The rear eye of a lift actuator swings a few degrees between two fixed ears on a mower's frame, and needs a pin that a mechanic can take out with hand tools. The eye is 24 mm wide; the ears are 6 mm thick with 25 mm between them, and all bores are 10 mm. A stalled actuator loads the pin with 4,800 N across its axis. Rain and dust reach it. Two go into each machine, so 1,000 are made a year.

Bending decides here, not shear. With 31 mm between the middles of the ears and the load spread over the 24 mm eye, the moment is 2,400 N × (15.5 − 6) mm = 22.8 N·m. On a 9.75 mm pin that is 250 MPa, while shear is only 32 MPa. So the pin is turned from C45, which has a yield point near 340 MPa even when only normalised. Zinc plating keeps it from rusting into the bores.

The diameter leaves 0.25 mm of play in the 10 mm holes. A head of 16 × 3 mm stops it on one side. On the other, a groove of 8 mm diameter and 1.05 mm width takes an E-clip, which comes off with a screwdriver.

From head to groove there are 37.6 mm for 37 mm of ears and gap, so the clip is never squeezed. The groove lies outside the ears, away from the bending. A chamfered tip helps the pin find the second ear.

The model, in build123d:

```python
"""Ear pin."""

import math
from build123d import *

PIN_D = 9.75
PIN_HEAD = 16
PIN_GROOVE = 8
PIN_TIP, CLIP_ROOM = 3.6, 1.05  # DIN 6799 groove
ACTUATOR_X = 490
ACTUATOR_EYE = 24
LUG_T = 6
EAR_X = (ACTUATOR_X - ACTUATOR_EYE / 2 - 0.5 - LUG_T, ACTUATOR_X + ACTUATOR_EYE / 2 + 0.5)


def outline(*corners):
    """A face through corners (x, y), or (x, y, r) where the corner is rounded."""
    points, edges, ends = [Vector(*c[:2]) for c in corners], [], []
    for k, c in enumerate(corners):
        p, back, on = points[k], (points[k - 1] - points[k]).normalized(), (points[(k + 1) % len(points)] - points[k]).normalized()
        r, half = c[2] if len(c) > 2 else 0, math.radians(back.get_angle(on)) / 2
        ends.append((p + back * (r / math.tan(half)), p + on * (r / math.tan(half))))
        if r:
            edges.append(Edge.make_three_point_arc(ends[k][0], p + (back + on).normalized() * (r / math.sin(half) - r), ends[k][1]))
    edges += [Edge.make_line(ends[k - 1][1], ends[k][0]) for k in range(len(ends)) if (ends[k - 1][1] - ends[k][0]).length > 1e-6]
    face = Face(Wire(edges))
    return face if face.normal_at().Z > 0 else -face


def spun(*steps):
    """The half section of a round piece, from corners (diameter, z), ready to revolve about Z."""
    return Plane.XZ * outline(*((s[0] / 2, *s[1:]) for s in steps))


EAR_PIN = (EAR_X[0] - 0.3, EAR_X[1] + LUG_T + 0.3)
span = EAR_PIN

grip = span[1] - span[0]
with BuildPart() as pin:
    revolve(spun((0, -3), (PIN_HEAD - 1, -3), (PIN_HEAD, -2.5), (PIN_HEAD, 0), (PIN_D, 0), (PIN_D, grip), (PIN_GROOVE, grip), (PIN_GROOVE, grip + CLIP_ROOM), (PIN_D, grip + CLIP_ROOM),
                 (PIN_D, grip + PIN_TIP - 0.7), (PIN_D - 1.4, grip + PIN_TIP), (0, grip + PIN_TIP)))

result = pin.part
```
